A drone's arm is a hollow aluminium section, 56 mm high with 1.2 mm walls. At its root it is held between the halves of a split clamp, which an M5 bolt draws together straight through the arm. Tightened, the bolt pulls about 4 kN, enough to crush the section.

Design the piece that stands round the bolt inside the arm and takes that pull. The clamp should first squeeze the arm by 0.3 mm, so that it grips without play, and only then land on your piece. The clamp halves are 10 mm thick and, between their chamfers, 9.2 mm wide where they bear. The piece must go in from above through the finished arm, and must not drop out when the arm is drawn from the hub with its bolts removed. The holes in the arm will be drilled to suit. 1,600 a year; damp, with some spray residue.

The length does the work here. The sleeve stands on the inside of the lower wall and passes up through the upper one, so it is 56 - 1.2 - 0.3 = 54.5 mm long. Its top ends 0.3 mm below the arm's surface, which is the squeeze asked for.

That holds only for an arm exactly 56 mm high. An extruded section of this size may be out by about 0.4 mm either way, and in a 55.6 mm arm a 54.5 mm sleeve would stand 0.1 mm proud, so the clamp would never grip. The sleeves are therefore turned to suit each batch of finished arms. A depth gauge through the upper hole measures from the arm's top to the inside of the lower wall, which takes in that wall's own variation, and the length is this depth less 0.3 mm. Arms that differ by more than 0.1 mm get sleeves of their own length.

It is turned from 6061-T6 bar, because sawn tube wouldn't hold that length closely enough.

The outside is 9 mm, which stays within the 9.2 mm on which the clamp bears. A 1.5 mm wall leaves a 6 mm bore for the M5 bolt. At the chamfered ends 24.5 mm² remain, so 4 kN gives 163 MPa, under the alloy's yield of about 275.

A 0.4 mm chamfer on the outer edges leads it through the upper hole. Glue on the lower end alone keeps it in place, so the squeeze shears no joint.

CAD program (FreeCAD, mm):

```python
"""Crush sleeve."""

import FreeCAD as App
import Part
from FreeCAD import Vector

SLEEVE_D, SLEEVE_WALL, SLEEVE_NIP = 9, 1.5, 0.3  # the blocks squeeze the arm by the nip before they land on a sleeve
ARM_H = 56
ARM_WALL = 1.2
LEAD_IN = 0.4
SLEEVE_L = ARM_H - ARM_WALL - SLEEVE_NIP  # for a nominal arm; each batch is turned to the depth measured in its arms, less the nip


def tube(d, wall, length):
    outer = Part.makeCylinder(d / 2, length)
    bore = Part.makeCylinder(d / 2 - wall, length)
    return outer.cut(bore)


sleeve = tube(SLEEVE_D, SLEEVE_WALL, SLEEVE_L)
rims = [e for e in sleeve.Edges if isinstance(e.Curve, Part.Circle) and abs(e.Curve.Radius - SLEEVE_D / 2) < 1e-4]
sleeve = sleeve.makeChamfer(LEAD_IN, rims)

result = sleeve
Part.show(result)
```
